Fixed body of an electric slide, 600 a year. A ball nut travels inside; a guided table runs above. Millimetres from the screw's axis and the front face; the rear face is at 181.

- Machine plate 21.5 below: M5 screws at 40, 90 and 140, 12.5 either side; 4 mm pins at 40 and 140.
- Front cap: spigot 23.98 x 14; M3 screws 16 either side, 7 up, and one central, 16.5 down.
- Bearing housing, rear: spigot 29.98 x 27.5; four M4 screws at ±15.5 both ways.
- Nut carrier: wear ring 23.85 across, which stays between 20 and 134.
- Guide saddle 94 x 32, its underside 13.5 up, starting at 0.5: M3 screws at 14.5, 47.5 and 80.5, 13.25 either side; 3 mm dowels at 22.5 and 89.5 on one side.
- Moving rail, 9 wide, underside 21 up, may droop 0.5.
- 4 mm round magnetic switches, adjustable lengthwise; an M5 breather.
- Loads: 720 N along the axis, 7 N m pitch.

The section is constant apart from its ends and the saddle's seat, and the switches need long slots. At 600 a year, 109 m of profile, I extrude it in 6063-T6. Round slots of 4.3 with 3 mm mouths then cost no machining.

The die leaves a 22 mm bore. I bore and ream it to 24, since the cap and the wear ring need a true seat. The base is faced first and gets its pin hole and slot, and the later cuts locate on these.

The saddle's pocket is 32.4 wide, with its floor 13.5 above the axis. That leaves 1.5 mm over the bore, so the M3 threads stand out at 13.25, beside it. The pocket runs to 99 mm, so that its R4.5 corners start where the saddle ends. At the rear a 30 mm seat, 28.5 deep, takes the housing's spigot with 1 mm to spare. A relief 12 wide and 1.5 deep clears the rail. The breather enters the bore from the side at 143.

CAD program (CadQuery, mm):

```python
"""Body."""

import cadquery as cq

AXIS_Z = 21.5
WIDTH = 41
CORNER_R = 4
EDGE = 0.3  # broken edges
LEAD_IN = 0.5  # chamfer of seats and spigots
PITCH = {2: 0.4, 2.5: 0.45, 3: 0.5, 4: 0.7, 5: 0.8}
TAP_DRILL = {3: 2.5, 4: 3.3, 5: 4.2}
MOUTH = 0.2  # chamfer of tapped holes
RUN_OUT = 3  # pitches of drilled hole under a blind thread
PIN_PRESS_D = 2.98
PIN_DRILL, REAMER_ROOM = 2.8, 0.7  # the drilled hole goes this far past the reamer
TOOL_PIN_D = 4  # hole and slot for the machine plate's pins
DOWEL_DEPTH = 4
RAIL_SEAT = 27.5
GUIDE_H = 10
SADDLE_X = 20.5
SADDLE_L = 94
SADDLE_WEB = 4
SADDLE_SCREW_PITCH, SADDLE_SCREW_Y = 33, 13.25
SADDLE_DOWELS = [(x, -SADDLE_SCREW_Y) for x in (22, 89)]  # they set the saddle parallel to the bore
BLOCK_SEAT = RAIL_SEAT - GUIDE_H
SADDLE_SEAT = BLOCK_SEAT - SADDLE_WEB
SADDLE_SCREWS = [(SADDLE_L / 2 + k * SADDLE_SCREW_PITCH, y) for k in (-1, 0, 1) for y in (-SADDLE_SCREW_Y, SADDLE_SCREW_Y)]
BODY_X, BODY_L, BODY_TOP = 20, 181, 21
SLOT_Z, SLOT_MOUTH = -8.3, 3
SLOT_Y, SLOT_D = 17.8, 4.3  # round slot for 4 mm magnetic switches
BORE_D = 24  # bored and reamed through
VENT_X, VENT_THREAD = 143, 5  # for the breather, on the far side behind the wear ring's travel
RELIEF_W, RELIEF_DEPTH, RELIEF_R = 12, 1.5, 0.5  # under the rail
POCKET_L, POCKET_W, POCKET_R = 99, 32.4, 4.5  # for the saddle
SADDLE_THREAD_DEPTH = 6.5
REAR_SEAT_D, REAR_SEAT_L = 30, 28.5
HOUSING_SCREW_AT, HOUSING_THREAD_DEPTH = 15.5, 9
CAP_SCREW_Y, CAP_SCREW_Z = 16, 7
CAP_LOW_SCREW_Z = -16.5  # a third screw shares the knock on the front stop
CAP_THREAD_DEPTH = 7
BASE_HOLE_X, BASE_HOLE_PITCH, BASE_HOLE_Y, BASE_THREAD_DEPTH = 40, 50, 12.5, 8  # M5
BASE_PIN_DEPTH, BASE_SLOT_L = 4, 5  # 4 H9 hole and slot
BASE_HOLES = [(BASE_HOLE_X + k * BASE_HOLE_PITCH, y) for k in range(3) for y in (-BASE_HOLE_Y, BASE_HOLE_Y)]
BASE_PIN, BASE_SLOT = (BASE_HOLES[0][0], 0), (BASE_HOLES[-1][0], 0)
POCKET_HOLES = [(x + SADDLE_X - BODY_X, y) for x, y in SADDLE_SCREWS]
POCKET_DOWELS = [(x + SADDLE_X - BODY_X, y) for x, y in SADDLE_DOWELS]
HOUSING_SCREWS = [(s * HOUSING_SCREW_AT, t * HOUSING_SCREW_AT) for s, t in ((-1, -1), (1, -1), (1, 1), (-1, 1))]
CAP_SCREWS = [(-CAP_SCREW_Y, CAP_SCREW_Z), (CAP_SCREW_Y, CAP_SCREW_Z), (0, CAP_LOW_SCREW_Z)]


def front_face(x=0.0):
    """A face that looks forward, along -X."""
    return cq.Workplane(cq.Plane(origin=(x, 0, 0), xDir=(0, -1, 0), normal=(-1, 0, 0)))


def rear_face(x=0.0):
    """A face that looks to the rear, along +X."""
    return cq.Workplane("YZ", origin=(x, 0, 0))


def far_face(y):
    return cq.Workplane(cq.Plane(origin=(0, y, 0), xDir=(1, 0, 0), normal=(0, 1, 0)))


def under_face(z):
    return cq.Workplane(cq.Plane(origin=(0, 0, z), xDir=(1, 0, 0), normal=(0, 0, -1)))


def drilled_depth(size, depth):
    return depth + RUN_OUT * PITCH[size]


def chamfered_hole(part, face, points, d, depth, mouth=MOUTH):
    return part.copyWorkplane(face).pushPoints(points).cskHole(d, d + 2 * mouth, 90, depth)


def tapped_hole(part, face, points, size, depth, blind=True):
    part = chamfered_hole(part, face, points, size, depth)
    if blind:
        part = part.pushPoints(points).hole(TAP_DRILL[size], drilled_depth(size, depth))
    return part


def dowel_hole(part, face, points, d, depth):
    part = chamfered_hole(part, face, points, d, depth, EDGE)
    return part.pushPoints(points).hole(PIN_DRILL, depth + REAMER_ROOM)


def is_broken_edge(edge):
    """The lips of the switch slots and the top edges of the relief."""
    c = edge.Center()
    lip = abs(c.y) > SLOT_Y and abs(c.z - SLOT_Z) < SLOT_D / 2
    return lip or (abs(c.y) < RELIEF_W and c.z > BODY_TOP - EDGE)


def extruded_body():
    """The extruded profile."""
    relief = (
        cq.Workplane("YZ", origin=(0, 0, BODY_TOP))
        .rect(RELIEF_W, 2 * RELIEF_DEPTH)
        .extrude(BODY_L)
        .edges("|X")
        .fillet(RELIEF_R)
    )
    slots = rear_face().pushPoints([(-SLOT_Y, SLOT_Z), (SLOT_Y, SLOT_Z)]).circle(SLOT_D / 2).extrude(BODY_L)
    mouths = (
        rear_face()
        .pushPoints([(-WIDTH / 2, SLOT_Z), (WIDTH / 2, SLOT_Z)])
        .rect(WIDTH - 2 * SLOT_Y, SLOT_MOUTH)
        .extrude(BODY_L)
    )
    return (
        cq.Workplane("YZ", origin=(0, 0, (BODY_TOP - AXIS_Z) / 2))
        .rect(WIDTH, BODY_TOP + AXIS_Z)
        .extrude(BODY_L)
        .edges("|X")
        .fillet(CORNER_R)
        .cut(relief)
        .cut(slots)
        .cut(mouths)
        .edges("|X")
        .filter(is_broken_edge)
        .fillet(0.4)
    )


pocket_floor = cq.Workplane("XY", origin=(0, 0, SADDLE_SEAT))
pocket = pocket_floor.rect(2 * POCKET_L, POCKET_W).extrude(BODY_TOP).edges("|Z").fillet(POCKET_R)

body = extruded_body().cut(pocket)
body = tapped_hole(body, pocket_floor, POCKET_HOLES, 3, SADDLE_THREAD_DEPTH)
body = dowel_hole(body, pocket_floor, POCKET_DOWELS, PIN_PRESS_D, DOWEL_DEPTH)

body = tapped_hole(body, far_face(WIDTH / 2), [(VENT_X, 0)], VENT_THREAD, WIDTH / 2, blind=False)

body = chamfered_hole(body, front_face(), [(0, 0)], BORE_D, BODY_L, LEAD_IN)
body = tapped_hole(body, front_face(), CAP_SCREWS, 3, CAP_THREAD_DEPTH)

body = chamfered_hole(body, rear_face(BODY_L), [(0, 0)], REAR_SEAT_D, REAR_SEAT_L, LEAD_IN)
body = tapped_hole(body, rear_face(BODY_L), HOUSING_SCREWS, 4, HOUSING_THREAD_DEPTH)
body = chamfered_hole(body, rear_face(BODY_L - REAR_SEAT_L), [(0, 0)], BORE_D, BORE_D, LEAD_IN)

body = tapped_hole(body, under_face(-AXIS_Z), BASE_HOLES, 5, BASE_THREAD_DEPTH)
body = body.pushPoints([BASE_PIN]).hole(TOOL_PIN_D, BASE_PIN_DEPTH)
body = (
    body.copyWorkplane(under_face(-AXIS_Z))
    .pushPoints([BASE_SLOT])
    .slot2D(BASE_SLOT_L, TOOL_PIN_D)
    .cutBlind(-BASE_PIN_DEPTH)
)

result = body
```
